This door shuts a welding source's cabinet and lets its cooling air through.

- Datum: door centre, y down. It covers 300 × 548.6 mm.
- Frame: M4 nuts at x ±136, y ±79.5 and ±238.5.
- Fan behind the door at y −138: 200 mm square, air opening 190 mm, M4 threads on a 170 mm square.
- Filter covers outside, at y −138 and +138: 250 mm square, held by M4 screws on a 232 mm square. They are changed from outside.
- A shelf that parts fresh from spent air is joined to the inside, 28 to 30 mm above centre.
- Earth stud M6 at x 90, y 0.
- Air: 280 m³/h, in below and out above.
- Dusty shop, spatter. Opened only for service.
- 100 a year.

The door is a flat 2 mm sheet of DC01, laser-cut. Eight M4 screws, 159 mm apart along both sides, pull it onto the frame, so it needs no folded edge.

Two 190 mm openings match the fan's own, so the sheet doesn't throttle it. They lie 276 mm apart, which leaves 86 mm of sheet between them for the shelf and the earth stud. The 250 mm covers stay 26 mm apart and clear of the door's screws.

The fan's four screws go through 4.5 mm holes that end up under the upper cover. The covers are taken off from outside, and 2 mm sheet is too thin for a lasting M4 thread. Their eight holes are therefore 5.4 mm, for nuts pressed in from behind. The stud sits in a plain 6 mm hole.

The upper cover can't be the fan's only guard. Whoever takes it off while the fan runs would have the blades just behind an open 190 mm hole. The fan maker's wire finger guard for this 200 mm fan therefore lies on the sheet under the cover, and stays there when the cover comes off. It is at most 6 mm high, which leaves the filter mat 15 of the cover's 21 mm. The fan's four screws hold it on their 170 mm square. They are M4 × 12: 2 mm for the guard's eyes, 2 mm for the sheet and 8 mm in the fan's threads.

CAD program (CadQuery, mm):

```python
"""Welder door."""

import math
import cadquery as cq

CLEAR_M4 = 4.5
CLINCH_HOLE = 5.4  # self-clinching nut M4
EARTH_M, EARTH_DOOR = 6, (90, 0)  # self-clinching earth studs
BLACK_L, BLACK_H = 300, 575
CABINET_T, CABINET_CHAMFER = 2, 25
FAN_HOLES, FAN_OPENING = 170, 190
FILTER_HOLES = 232
BLACK_VENTS = (0, -138), (0, 138)  # the fan, then the inlet: air comes in under the shelf, passes the welding source and is drawn out over the shelf; 0.9 kW warms it by 10 K


def corners(l, w, x=0, y=0):
    return [(x + a * l / 2, y + b * w / 2) for a in (-1, 1) for b in (-1, 1)]


wall_height = BLACK_H - CABINET_CHAMFER - CABINET_T * math.sqrt(0.5)
fan, vent = BLACK_VENTS

# A plate whose upper face is z = 0.
result = (
    cq.Workplane("XY")
    .rect(BLACK_L, wall_height)
    .extrude(-CABINET_T)
    # door screws
    .rarray(BLACK_L - 2 * 14, (wall_height - 70) // 3, 2, 4)
    .hole(CLEAR_M4)
    # earth stud
    .pushPoints([EARTH_DOOR])
    .hole(EARTH_M)
    # air
    .pushPoints([fan, vent])
    .hole(FAN_OPENING)
    # The fan's screws also hold its finger guard, and lie under its filter cover; the covers' screws go into clinch nuts.
    .pushPoints(corners(FAN_HOLES, FAN_HOLES, *fan))
    .hole(CLEAR_M4)
    .pushPoints(corners(FILTER_HOLES, FILTER_HOLES, *fan) + corners(FILTER_HOLES, FILTER_HOLES, *vent))
    .hole(CLINCH_HOLE)
)
```
